Once the line leads of a 10 kV kiosk are connected, a guard slides in from the front and shuts off the live side above the fuse bay; it comes off only with a tool, and 150 are needed a year. It is screwed to two cross members with M6 threads 300 mm to each side of the middle; counted up from the lower pair, the upper pair is at 662 mm, the fuse door ends at -18 mm, a deck lies at 21 mm, the upper member's underside is at 625 mm and a hood at 676 mm. The opening is 780 mm wide, bare live metal reaches 263 mm from the middle and needs 120 mm of air, the contacts stand 410 mm behind the members' faces, and the fitter must see the open gaps of three poles 230 mm apart, at 270 to 321 mm, through a bonded pane of 560 x 240 mm.

A fitter must not be able to reach the live side from the front or round the edges, so the guard is a U: a face with two wings. One blank of 1.9 mm DC01 sheet, laser-cut, folded twice and painted, gives all three walls without a weld.

It is 774 mm wide, 3 mm clear of the opening on each side. Inside, the wings stand 385 mm from the middle, which leaves 122 mm of air to the live metal. They are 465 mm deep and so end 53 mm behind the contacts.

The wings are 601 mm high and pass between deck and upper member with 2 mm to spare at each end. The face is taller, 689 mm, because it must lap both members, where four 6.6 mm holes take the screws. It starts 3 mm above the fuse door.

The window is 500 x 180 mm. It takes in the outer poles' middles at 230 mm and the whole height of the gaps, and leaves the pane a 30 mm border for its bond.

CAD program (FreeCAD, mm):

```python
"""Upper screen. With its two wings it shuts the line side in above the deck; the open gap is seen through its window. z = 0 is the ground."""

import FreeCAD as App
import Part
from FreeCAD import Vector

INCH = 25.4
SHEET = 1.9
FLAT_5 = 4.76
FLAT_6 = 6.35
FLAT_13 = 12.7
CLEAR = {5: 5.5, 6: 6.6, 8: 9, 10: 11, 12: 13.5, 16: 17.5, 20: 21}
GAP = 3
BUSHING_X = -1100
HV_BAR_T = FLAT_5
POLE_X = BUSHING_X + FLAT_6 / 2 + HV_BAR_T  # heads of the insulators
BEAM_H = 3 * INCH
CONTACT_AT = 60
CONTACT_OUT = 35
BLADE_L = 300
TOP_Z = 1690
PIVOT = (POLE_X - CONTACT_OUT, TOP_Z - CONTACT_AT - BLADE_L)
MIDDLE_Z = PIVOT[1] - CONTACT_AT
SWITCH_POST = (2 * INCH, 1.25 * INCH, 5)
SCREEN_HALF = 390
SCREEN_TOP = 1970
HEADER_H = SWITCH_POST[0]
HEADER_SCREW = (300, 11)
DECK_Z = MIDDLE_Z + BEAM_H / 2
DECK_T = FLAT_6
HEADER_ZS = (DECK_Z - HEADER_H / 2, SCREEN_TOP - HEADER_H / 2)
FUSE_DOOR_TOP = DECK_Z - HEADER_H + 18
FUSE_DOOR_W = 2 * (SCREEN_HALF - GAP)
UPPER_SCREEN_DEPTH = 465
SIGHT = (500, 180)
SIGHT_ZS = (950, 1580)


def grid(xs, ys):
    return [(x, y) for x in xs for y in ys]


def both(value, middle=0):
    return (middle - value, middle + value)


HEADER_SCREWS = grid(both(HEADER_SCREW[0]), HEADER_SCREW[1:])
SCREEN_SCREWS = [(x, middle + z) for middle in HEADER_ZS for x, z in HEADER_SCREWS]

x, low, high = FUSE_DOOR_W / 2, DECK_Z + DECK_T + 2, SCREEN_TOP - HEADER_H - 2


def block(half, y, radius):
    """A block from y to the rear ends of the wings, its two upright edges at y rounded."""
    box = Part.makeBox(2 * half, UPPER_SCREEN_DEPTH - y, high - low, Vector(-half, y, low))
    edges = [e for e in box.Edges if e.BoundBox.ZLength > 1 and e.CenterOfMass.y < y + 1]
    return box.makeFillet(radius, edges)


# sheet folded to a U, with an inside radius of one thickness
screen = block(x, 0, 2 * SHEET).cut(block(x - SHEET, SHEET, SHEET))

# face, taller than the wings; its front is y = 0
width = FUSE_DOOR_W - 4 * SHEET
back = Part.makeBox(width, SHEET, SCREEN_TOP - FUSE_DOOR_TOP - 2 * GAP, Vector(-width / 2, 0, FUSE_DOOR_TOP + GAP))
screen = screen.fuse(back).removeSplitter()

# window
window = Part.makeBox(SIGHT[0], 2 * FLAT_13, SIGHT[1], Vector(-SIGHT[0] / 2, -FLAT_13, SIGHT_ZS[1] - SIGHT[1] / 2))
window = window.makeFillet(20, [e for e in window.Edges if e.BoundBox.YLength > 1])

# screw holes
holes = [
    Part.makeCylinder(CLEAR[6] / 2, 2 * FLAT_13, Vector(px, -FLAT_13, pz), Vector(0, 1, 0))
    for px, pz in SCREEN_SCREWS
]

result = screen.cut([window, *holes])
Part.show(result)
```
